Needed: one pinion a year for the motor of a small solar car. The motor's plain 2 mm shaft stands 14 mm out of its front face, which is the datum; a bearing boss, 7 mm across, rises 1.8 mm from that face. The pinion drives a 40-tooth spur gear of module 0.8, 20° pressure angle, at half its own speed. That gear occupies 7.2 to 13.6 mm from the datum, on an axis 24.25 mm away. The shaft gives 3.3 mN·m and reaches 7,500 rpm, may not be filed or drilled, and has the deck's top 11.6 mm below its axis. The gears run dry and uncovered.

Half the gear's 40 teeth gives 20, with tips 17.6 mm across that clear the deck by 2.8 mm. Since the shaft must stay plain, a press fit has to carry the torque: 3.3 mN·m at 1 mm radius is 3.3 N of friction.

I make the toothed part 11 mm wide, wider than the gear needs, so the bore takes in 10.8 mm of shaft. The bore is 1.95 mm to H9, so it is 0.025 to 0.05 tight. It ends in a step to a 1.2 mm vent: the shaft's end stops there, which sets the pinion 3.2 mm from the motor's face, and trapped air escapes. The blank is turned in acetal, which runs dry, then hobbed between centres on the chamfers at each end of the bore. A short 6 mm hub ends the part.

The model, in build123d:

```python
"""Pinion. Its end toward the motor lies on z = 0, 3.2 from the motor's front face; z points away from the motor."""

import math
from build123d import *

LEAD_IN = 0.3  # chamfer at the mouth of every bore
MODULE = 0.8
PINION_TEETH = 20
PRESSURE_ANGLE = 20
BACKLASH = 0.1  # off each wheel's teeth
PINION_W, PINION_HUB_D, PINION_HUB_L = 11, 6, 1
PINION_BORE, PINION_VENT = 1.95, 1.2  # sized to H9 and 0.05 tight on the shaft, whose end stops on the step to the vent
PINION_GAP = 3.2  # from the motor's face
SHAFT_OUT = 14
PINION_SEAT = SHAFT_OUT - PINION_GAP
UP = Align.CENTER, Align.CENTER, Align.MIN


def press_bore(d, length):
    """The tool for a pressed bore from z = 0 to length, with a lead-in at each end."""
    r = d / 2
    with BuildPart(mode=Mode.PRIVATE) as bore:
        with BuildSketch(Plane.XZ):
            with BuildLine():
                Polyline((0, 0), (r + LEAD_IN, 0), (r, LEAD_IN), (r, length - LEAD_IN), (r + LEAD_IN, length), (0, length), close=True)
            make_face()
        revolve(axis=Axis.Z)
    return bore.part


def tip_d(teeth):
    return MODULE * (teeth + 2)


def spur_outline(teeth):
    """Involute teeth, the first centred on +x."""
    pitch_r, alpha = MODULE * teeth / 2, math.radians(PRESSURE_ANGLE)
    base_r, root_r, tip_r = pitch_r * math.cos(alpha), pitch_r - 1.25 * MODULE, tip_d(teeth) / 2
    involute = lambda angle: math.tan(angle) - angle
    half = lambda r: (math.pi * MODULE / 2 - BACKLASH) / (2 * pitch_r) + involute(alpha) - involute(math.acos(min(base_r / r, 1)))
    polar = lambda r, angle: (r * math.cos(angle), r * math.sin(angle))
    start_r, step = max(base_r, root_r), 2 * math.pi / teeth
    radii = [start_r + (tip_r - start_r) * k / 4 for k in range(5)]
    with BuildSketch(mode=Mode.PRIVATE) as outline:
        with BuildLine():
            for middle in (k * step for k in range(teeth)):
                for side in (-1, 1):
                    Spline(*[polar(r, middle + side * half(r)) for r in radii])
                    if root_r < base_r:
                        Line(polar(root_r, middle + side * half(root_r)), polar(base_r, middle + side * half(base_r)))
                ThreePointArc(polar(tip_r, middle - half(tip_r)), polar(tip_r, middle), polar(tip_r, middle + half(tip_r)))
                ThreePointArc(polar(root_r, middle + half(root_r)), polar(root_r, middle + step / 2), polar(root_r, middle + step - half(root_r)))
        make_face()
    return outline.sketch


with BuildPart() as pinion:
    extrude(spur_outline(PINION_TEETH), PINION_W, dir=(0, 0, 1))
    Cylinder(PINION_HUB_D / 2, PINION_W + PINION_HUB_L, align=UP)
    add(press_bore(PINION_VENT, PINION_W + PINION_HUB_L), mode=Mode.SUBTRACT)
    Cylinder(PINION_BORE / 2, PINION_SEAT, align=UP, mode=Mode.SUBTRACT)
    Cone(PINION_BORE / 2 + LEAD_IN, PINION_BORE / 2, LEAD_IN, align=UP, mode=Mode.SUBTRACT)

result = pinion.part
```
